Two parallel beams join the front and rear frames of a six-rotor spraying drone and carry its tank. Positions are from the beam's middle, in mm.

- Each end lies in a frame's seat, 50 high and at least 42 wide, from 130 out to a stop at 203.8.
- Bending: up to 280 N m in the vertical plane at the middle, 220 N m at 148.
- Rotor and battery leads, up to 12 in diameter, run along the beam. They enter from above through frame openings 19 × 42, centred at ±170.
- A leg under each end hangs on four M4 bolts, ±15.5 across and ±24 along from the same centres.
- A tank guide on top takes two 4.2 tapping screws at ±36.
- A latch underneath hangs on an M5 bolt from above, 70 along and 13.5 off centre. An 8 mm spacer tube takes its clamp.
- Pesticide and wash water; 6,000 a year.

The beam has to be a strut and a cable duct at once, so I take a closed box: 40 × 50 mm with 2 mm walls, in 6063-T6, sawn to 407 mm and anodised. That leaves 0.3 mm to each stop.

The cable slots are the weakest place. They are milled 21 × 44 mm, 1 mm larger all round than the frames' openings, so that the leads don't rub on metal. There the section keeps about 3,350 mm³, and 220 N m gives 66 MPa, about a third of the alloy's yield.

The leg bolts go through both walls in 4.5 mm holes. At 15.5 mm off centre they run right beside the side walls, which take their clamp. The latch's hole is 5.3 mm below but 8.1 mm above, so that the spacer drops in from the top and stands on the floor. The guide's screws get 3.3 mm pilots in the top wall only. Slots and holes are all milled from the top.

The model, in FreeCAD:

```python
"""Beam."""

import FreeCAD as App
import Part
from FreeCAD import Vector

WALL = 3
CORNER = WALL / 2
BEAM_W = 40
BEAM_H = 50
BEAM_WALL = 2
BEAM_END = 205
BEAM_TIP = BEAM_END - CORNER  # a beam ends on a stop, clear of its seat's round corners
SLOT_W, SLOT_L, SLOT_MORE = 19, 42, 1  # cable way into a beam; the metal stands back from the frame's edge
LATCH_HOLE = 5.3
LATCH_SPACER = (8, 1, BEAM_H - BEAM_WALL)  # stands on a beam's floor, and takes the clamp of its latch's bolt
TANK_LATCH = (13.5, 70)
LEG_Y = 170
LEG_BOLTS = [(x, y) for x in (-15.5, 15.5) for y in (-24, 24)]  # close to the beam's side walls, which take their clamp
GUIDE_SCREW_Y = 36
GUIDE_PILOT = 3.3
SIDES = (1, -1)


def rounded_box(x0, x1, y0, y1, z0, z1, r, along):
    """A box with its edges parallel to the given axis rounded."""
    box = Part.makeBox(x1 - x0, y1 - y0, z1 - z0, Vector(x0, y0, z0))
    edges = [e for e in box.Edges if abs((e.Vertexes[1].Point - e.Vertexes[0].Point).dot(along)) > 0.001]
    return box.makeFillet(r, edges)


def holes(points, d, start, end):
    """Round cores from start down to end."""
    return [Part.makeCylinder(d / 2, start - end, Vector(x, y, end)) for x, y in points]


def cable_slot(x, y, start, end, more=0):
    w, length = SLOT_W / 2 + more, SLOT_L / 2 + more
    return rounded_box(x - w, x + w, y - length, y + length, end, start, 6 + more, Vector(0, 0, 1))


def beam_bolts():
    return [(x, end * LEG_Y + y) for end in SIDES for x, y in LEG_BOLTS]


beam = rounded_box(-BEAM_W / 2, BEAM_W / 2, -BEAM_TIP, BEAM_TIP, -BEAM_H / 2, BEAM_H / 2, BEAM_WALL, Vector(0, 1, 0))
beam = beam.cut(Part.makeBox(
    BEAM_W - 2 * BEAM_WALL, 2 * BEAM_TIP, BEAM_H - 2 * BEAM_WALL,
    Vector(-BEAM_W / 2 + BEAM_WALL, -BEAM_TIP, -BEAM_H / 2 + BEAM_WALL)))

cuts = [cable_slot(0, end * LEG_Y, BEAM_H / 2, BEAM_H / 2 - 3, SLOT_MORE) for end in SIDES]
cuts += holes(beam_bolts(), 4.5, BEAM_H / 2, -BEAM_H / 2)
cuts += holes([(0, end * GUIDE_SCREW_Y) for end in SIDES], GUIDE_PILOT, BEAM_H / 2, BEAM_H / 2 - 3)
for cutter in cuts:
    beam = beam.cut(cutter)
for cutter in holes([TANK_LATCH], LATCH_HOLE, BEAM_H / 2, -BEAM_H / 2):
    beam = beam.cut(cutter)
for cutter in holes([TANK_LATCH], LATCH_SPACER[0] + 0.1, BEAM_H / 2, 0):
    beam = beam.cut(cutter)

result = beam.removeSplitter()
Part.show(result)
```
